A sensor pod hangs beside a quadrotor's leg, and one piece has to carry it. Distances are from the pod's inner end, outward, and up from its underside.

- The leg's flat side, faced with phenolic laminate, lies between -48 and -28 mm. It is free over the pod's whole height and 2 mm beyond at either edge. It may not be drilled.
- The pod's flat lid lies in the plane 4 mm from that side. Two 2.2 mm tapping screws, 13 mm long, go into it at 4 and 17 mm out, both 22 mm up, and need 7 mm of grip in the pod behind its 1.5 mm lid.
- The pod is 103 mm long, 26 mm high and weighs under 50 g.
- Someone may knock its outer end sideways with 20 N.
- Dry surroundings. One for each aircraft, 100 a year.

Leg and lid lie 4 mm apart in parallel planes, so a flat 4 mm plate bridges them without a bend. It also leaves 13 - 4 - 1.5 = 7.5 mm of screw in the pod.

Phenolic laminate bonds well to the leg's facing, and epoxy spares it any holes. The plate is 67 x 25 mm, routed with 2 mm corners. It runs from -46 to 21 mm, which puts 18 x 25 mm on the leg and takes in both screws, in 2.5 mm clearance holes.

The sideways knock decides the strength. At the leg's edge 20 N acts on a lever of 131 mm: 2,620/(25 x 4²/6) = 39 MPa, which the laminate bears with a factor over two. At 3 mm it would be 70 MPa. In the glue the same knock gives a peak of about 20 x 140 x 6/(25 x 18²) = 2.1 MPa, low for epoxy. The pod's own weight is small beside this.

The model, in CadQuery:

```python
"""Pod bracket."""

import cadquery as cq

LEG_IN = 62
TAPPING_HOLE = 2.5
POD = (103, 26, 13)
POD_START = 110
POD_SCREWS = [(4, 22), (17, 22), (99, 4), (99, 22)]  # along and up; the first two also take the bracket
POD_BRACKET, POD_BRACKET_T = (LEG_IN + 2, POD_START + 21, 25), 4  # from, to, height

start, end, height = POD_BRACKET
bracket = (
    cq.Workplane("XY")
    .box(end - start, height, POD_BRACKET_T, centered=(True, True, False))
    .edges("|Z")
    .fillet(2)
    .translate(((start + end) / 2 - POD_START, POD[1] / 2, 0))
    .faces(">Z")
    .workplane(origin=(0, 0, 0))
    .pushPoints(POD_SCREWS[:2])
    .hole(TAPPING_HOLE)
)

result = bracket
```
